Eighty a year are needed of the plate that closes a CNC router's carriage behind its beam and carries the motor that drives it sideways. Measured across from the centre and up from the table, four M5 wheel bolts pass at ±60 / 124 and 224, the lower pair with play adjustment. A fixed toothed belt runs at height 240. The motor is a NEMA 23 (38.1 mm pilot, M5 on 47.14 mm) with a 12.2 mm pulley, its shaft 44 mm above the belt before tensioning, and 17.5 mm idlers guide the belt. End stops 16 mm high meet the plate's sides at height 184. Threads are needed for a cable-chain bracket, M4 at −38 / 232 and 243; clips, M4 at 36 / 236 and −25 / 182; earth, M5 at 0 / 196; and a switch, M2 at −62.75 and −53.25 / 181.6. The belt loads the shaft with 75 N.

The motor sits well above the wheels, so the plate is a 140 mm wide base with a tower that narrows from 92 mm at its foot to 84 mm at height 326. It is 4 mm S235, cut by laser, with axle holes reamed and small threads tapped in a jig.

The belt is tensioned by lifting the motor. The pilot opening and the four screw slots therefore run upright and allow 10 mm. At full lift 6.7 mm of steel remains above the top slots. Two idler holes lie 10 mm above the belt and 15.5 mm either side of the shaft line, which turns the belt straight up and wraps half the pulley.

Upper wheel bolts get 5.1 mm holes. The lower holes are 7.2 mm and 0.79 mm off their axles, so eccentric spacers can move the wheels towards the beam or away. The base's sides are straight at height 184, where they meet the end stops.

CAD program (build123d, mm):

```python
"""Rear plate."""

from build123d import *

CELL = 20
PLATE = 4
M2, M3, M4, M5 = 2, 3, 4, 5
CLEAR = {M3: 3.4, M4: 4.5, M5: 5.5}
AXLE_HOLE, ECCENTRIC_HOLE, THROW = 5.1, 7.2, 0.79
WHEEL_OFF = 10  # axle from the rail's face, with the eccentrics pressing the bevels into the V
IDLER_D = 17.5
BELT_BODY = 0.63
BELT_TOOTH = 0.75
BELT_T = BELT_BODY + BELT_TOOTH
BELT_RISE = 26  # tips of the teeth above the rail
PULLEY_OD = 12.22
IDLER_RISE = BELT_T + IDLER_D / 2 - 0.1  # the belt's pull presses it on the idlers
IDLER_APART = PULLEY_OD / 2 + BELT_BODY + IDLER_D / 2
MOTOR_RISE = 44  # motor shaft above the tips of the teeth
NEMA23 = dict(side=56.4, length=41, front=5, rear=14, corner=4, holes=47.14, pilot=38.1, pilot_h=1.6, shaft=6.35, out=21)
X_TAKE_UP = 9
BEAM_LOW = 134
BEAM_H = 4 * CELL
BEAM_TOP = BEAM_LOW + BEAM_H
X_BELT_Z = BEAM_TOP + BELT_RISE
CARRIAGE_X = -80
CARRIAGE_HALF = 70
CARRIAGE_LOW = 112
TOWER_HALF = 42
TOWER_PEAK = 326
X_WHEEL_SPAN = 60
X_UPPER_WHEELS = [(k * X_WHEEL_SPAN, BEAM_TOP + WHEEL_OFF) for k in (-1, 1)]
X_LOWER_WHEELS = [(k * X_WHEEL_SPAN, BEAM_LOW - WHEEL_OFF) for k in (-1, 1)]
REAR_HALF_OUTLINE = [(CARRIAGE_HALF, CARRIAGE_LOW, 6), (CARRIAGE_HALF, 236, 6), (46, 240, 14), (TOWER_HALF, TOWER_PEAK, 16)]
SWITCH_HOLES = 9.5
SWITCH_PRESSED = 14.4
SWITCH_IN = 12  # holes from the edge that meets the stop
CAM_W = 16
CAM_TO_SWITCH = CAM_W / 2 + SWITCH_PRESSED
X_CAM_Z = BEAM_TOP - CELL / 2
X_SWITCH = (SWITCH_IN - CARRIAGE_HALF, X_CAM_Z - CAM_TO_SWITCH)
LINK_H = 20
X_CHAIN_MOVING = (CARRIAGE_X - 85, 275)  # last pin
SHELF_Z = X_CHAIN_MOVING[1] - LINK_H / 2
SHELF_EDGE = -30
SHELF_SCREWS = [(SHELF_EDGE - 8, SHELF_Z - depth) for depth in (22, 33)]
CARRIAGE_STUD = (0, 196)
CORD_CLIP, X_SWITCH_CLIP = (36, 236), (-25, 182)  # on the rear plate


def outline(corners):
    """A polygon through corners (x, y, radius)."""
    with BuildSketch() as sketch:
        with BuildLine():
            Polyline(*[c[:2] for c in corners], close=True)
        make_face()
        for x, y, radius in corners:
            if radius:
                fillet(sketch.vertices().sort_by_distance((x, y, 0))[0], radius)
    face = sketch.face()
    return face if face.normal_at().Z > 0 else -face


def both_sides(half):
    return half + [(-x, y, radius) for x, y, radius in reversed(half)]


def holes(places, d):
    """Holes in the sketch that is being drawn."""
    with Locations(*places):
        Circle(d / 2, mode=Mode.SUBTRACT)


def thrown(places):
    """An eccentric's hole lies beside its axle, so that it adjusts both ways."""
    return [(x + THROW, y) for x, y in places]


def motor_screws(x, y):
    half = NEMA23["holes"] / 2
    return [(x + i * half, y + k * half) for i in (-1, 1) for k in (-1, 1)]


def idler_axles(x, belt):
    return [(x + k * IDLER_APART, belt + IDLER_RISE) for k in (-1, 1)]


def switch_screws(at, along):
    return [(at[0] + k * along[0] * SWITCH_HOLES / 2, at[1] + k * along[1] * SWITCH_HOLES / 2) for k in (-1, 1)]


def belt_drive_seat(x, belt, take_up):
    """Slotted NEMA 23 seat and two idler axles, in the sketch that is being drawn."""
    middle = belt + MOTOR_RISE + (take_up - 1) / 2
    with Locations((x, middle)):
        SlotCenterToCenter(take_up + 1, NEMA23["pilot"] + 0.4, rotation=90, mode=Mode.SUBTRACT)
    with Locations(*motor_screws(x, middle)):
        SlotCenterToCenter(take_up + 1, CLEAR[M5], rotation=90, mode=Mode.SUBTRACT)
    holes(idler_axles(x, belt), AXLE_HOLE)


with BuildPart() as plate:
    with BuildSketch():
        add(outline(both_sides(REAR_HALF_OUTLINE)))
        holes(X_UPPER_WHEELS, AXLE_HOLE)
        holes(thrown(X_LOWER_WHEELS), ECCENTRIC_HOLE)
        holes(SHELF_SCREWS + [CORD_CLIP, X_SWITCH_CLIP], M4)
        holes([CARRIAGE_STUD], M5)
        holes(switch_screws(X_SWITCH, (1, 0)), M2)
        belt_drive_seat(0, X_BELT_Z, X_TAKE_UP)
    extrude(amount=PLATE)

result = plate.part
```
